A hobby servo's last gear takes 1.06 N m at stall, at 2.75:1, from a steel pinion 11.25 mm away (12 teeth, module 0.5, 25°, shift +0.4) and passes it to a horn with a 23-tooth, 5.95 mm serration and an M3 screw, which also pulls sideways with 53 N. Up from its lower face, it turns on a 5 x 9 x 3 ball bearing from 0 and in a 6 x 10 x 3 one from 7.8 mm; the pinion's teeth run from 0.5 to 5.15, a wheel of 7.38 radius on the pinion's axis from 5.15 to 7.15, and the horn's top lies at 16. The toothed part turns between walls 17.4 apart, and the gear also holds an upright 2 mm dowel at 6 mm radius as a travel stop and, above the lower bearing, a sensor coupler 5.26 x 3.46 x 3.5; 30,000 are needed a year.

Wheel, journal and spline are one piece, so no joint has to carry 1.06 N m. Free-cutting brass C360 suits the amount of turning, milling and hobbing. The price is wear: 128 N on the teeth presses the flanks with about 920 MPa at stall, and they bed in.

The wheel has 33 teeth, shifted by -0.4 to keep the centres, and is 17.1 mm across. It is 4.8 mm wide, of which 4.3 mm engages. The lower bearing sits inside it in a 9.01 mm recess, which saves height. Above, a 7 mm collar passes the neighbouring wheel with 0.37 mm to spare and stops 0.2 mm below the upper bearing, whose journal is 5.99 mm.

A 5.1 mm neck under the spline, 0.7 mm long, lets a shaping cutter run out; a 20 mm hob would cut on for 2.7 mm, into the journal. With the M3 thread inside, torsion in the neck is 1,060 N mm / 22.9 mm³ = 46 MPa. A slot above the recess takes the coupler, and a 1.98 mm hole the dowel.

CAD program (build123d, mm):

```python
"""Output gear. Last wheel, journal and spline in one piece; z = 0 is the wheel's underside."""

import math
from build123d import *

LEAD_IN = 0.3
MESH_4 = (0.5, 25, (12, 0.4), (33, -0.4))
BACKLASH = 0.02  # off each tooth
END_PLAY = 0.2
SPLINE_TOP_Z, SPLINE_L, SPLINE_D, SPLINE_ROOT_D, SPLINE_TEETH = 42.2, 3.2, 5.95, 5.25, 23
SPLINE_CHAMFER, SPLINE_LAND, NECK_D, NECK_L, JOURNAL_CHAMFER = 0.3, 0.1, 5.1, 0.7, 0.2
HORN_SCREW_D, HORN_SINK_D = 3, 3.8
HORN_THREAD_L, HORN_DRILL_D, HORN_DRILL_L = 5, 2.5, 6.5
OUTPUT_Z, OUTPUT_W, COLLAR_D = 26.2, 4.8, 7
UPPER_BEARING, UPPER_BEARING_Z = (6, 10, 3), 34  # MR106: bore, outside, width
LOWER_BEARING = (5, 9, 3)  # MR95
JOURNAL_D, RECESS_D = UPPER_BEARING[0] - 0.01, LOWER_BEARING[1] + 0.01  # the gear slides into the upper bearing and over the lower one
RING_T = 0.5
RELIEF = 0.2
SOCKET_L, SOCKET_W, SOCKET_DEPTH = 5.2, 3.4, 3.6
STOP_R = 6
STOP_HOLE_D = 1.98
SOCKET_Z = OUTPUT_Z + LOWER_BEARING[2] + RELIEF


def wheel(mesh):
    return *mesh[:2], *mesh[3]


def tip_d(gear):
    """The pinions are topped, so that their teeth keep a land."""
    module, _, teeth, shift = gear
    return module * (teeth + 2 + 2 * shift - (0.2 if shift > 0 else 0))


def polar(radius, angle):
    return radius * math.cos(angle), radius * math.sin(angle)


def half_tooth(gear, r):
    """The angle from the middle of an involute tooth to its flank, at radius r."""
    module, angle, teeth, shift = gear
    alpha = math.radians(angle)
    thickness = module * (math.pi / 2 + 2 * shift * math.tan(alpha)) - BACKLASH
    roll = math.acos(min(module * teeth / 2 * math.cos(alpha) / r, 1))
    return thickness / (module * teeth) + math.tan(alpha) - alpha - math.tan(roll) + roll


def all_round(tooth, teeth, z):
    """The outline that the lines of one tooth make when they are repeated round the axis, at height z."""
    with BuildSketch(Plane.XY.offset(z)) as outline:
        make_face([edge.rotate(Axis.Z, 360 * k / teeth) for k in range(teeth) for edge in tooth.edges()])
    return outline.sketch


def toothed(gear, z=0):
    """The outline of involute teeth, with one tooth on +x."""
    module, _, teeth, shift = gear
    r_tip, r_root = tip_d(gear) / 2, module * (teeth - 2.5 + 2 * shift) / 2
    pitch, r_flank, foot, land = 2 * math.pi / teeth, r_root + 0.4 * module, half_tooth(gear, r_root), half_tooth(gear, r_tip)
    toe = min(foot + 0.35 * module / r_root, foot + 0.8 * (pitch / 2 - foot))
    radii = [r_flank + (r_tip - r_flank) * k / 4 for k in range(5)]
    with BuildLine() as tooth:
        for side in (-1, 1):
            Bezier(polar(r_root, side * toe), polar(r_root, side * foot), polar(r_flank, side * half_tooth(gear, r_flank)))
            Spline([polar(r, side * half_tooth(gear, r)) for r in radii])
        RadiusArc(polar(r_tip, -land), polar(r_tip, land), -r_tip)
        RadiusArc(polar(r_root, toe), polar(r_root, pitch - toe), -r_root)
    return all_round(tooth, teeth, z)


def serration():
    """The corners of the horn spline's section, with one groove on +x."""
    pitch, land = 2 * math.pi / SPLINE_TEETH, SPLINE_LAND / SPLINE_D
    tooth = [(SPLINE_ROOT_D / 2, 0), (SPLINE_D / 2, pitch / 2 - land), (SPLINE_D / 2, pitch / 2 + land)]
    return [polar(r, k * pitch + angle) for k in range(SPLINE_TEETH) for r, angle in tooth]


def half_section(points, x=0, y=0):
    """Half of the section of something round: (radius, z) about an upright axis at x, y."""
    with BuildSketch(Plane.XZ.shift_origin((x, 0, 0)).offset(-y)) as section:
        Polygon(*points, align=None)
    return section.sketch


top, journal_z, journal_r = SPLINE_TOP_Z - OUTPUT_Z, UPPER_BEARING_Z - END_PLAY - OUTPUT_Z, JOURNAL_D / 2
recess_r, recess_h = RECESS_D / 2, LOWER_BEARING[2]
spline_r, neck_top = SPLINE_D / 2, top - SPLINE_L
with BuildPart() as gear:
    # The spline, and under it the neck into which its cutters run out
    with BuildSketch(Plane.XY.offset(neck_top)):
        Polygon(*serration(), align=None)
    extrude(amount=SPLINE_L)
    revolve(half_section([(spline_r - SPLINE_CHAMFER, top), (spline_r + SPLINE_CHAMFER, top - 2 * SPLINE_CHAMFER), (spline_r + SPLINE_CHAMFER, top)]), mode=Mode.SUBTRACT)
    revolve(half_section([(0, OUTPUT_W), (COLLAR_D / 2, OUTPUT_W), (COLLAR_D / 2, journal_z), (journal_r, journal_z), (journal_r, neck_top - NECK_L - JOURNAL_CHAMFER),
                          (journal_r - JOURNAL_CHAMFER, neck_top - NECK_L), (NECK_D / 2, neck_top - NECK_L), (NECK_D / 2, neck_top), (0, neck_top)]))
    extrude(toothed(wheel(MESH_4)), OUTPUT_W)
    screw_r, drill_r, sink = HORN_SCREW_D / 2, HORN_DRILL_D / 2, (HORN_SINK_D - HORN_SCREW_D) / 2
    revolve(half_section([(0, top), (0, top - HORN_DRILL_L - 0.6 * drill_r), (drill_r, top - HORN_DRILL_L), (drill_r, top - HORN_THREAD_L), (screw_r, top - HORN_THREAD_L),
                          (screw_r, top - sink), (screw_r + sink, top)]), mode=Mode.SUBTRACT)

    # Recess for the lower bearing, the coupler's socket and the stop pin's hole
    revolve(half_section([(0, 0), (recess_r + LEAD_IN, 0), (recess_r, LEAD_IN), (recess_r, recess_h), (recess_r - RING_T, recess_h), (recess_r - RING_T, recess_h + RELIEF),
                          (0, recess_h + RELIEF)]), mode=Mode.SUBTRACT)
    with BuildSketch(Plane.XY.offset(SOCKET_Z - OUTPUT_Z)):
        SlotOverall(SOCKET_L, SOCKET_W)
    extrude(amount=SOCKET_DEPTH, mode=Mode.SUBTRACT)
    with Locations((STOP_R, 0, OUTPUT_W)):
        Hole(STOP_HOLE_D / 2, OUTPUT_W)

result = gear.part
```
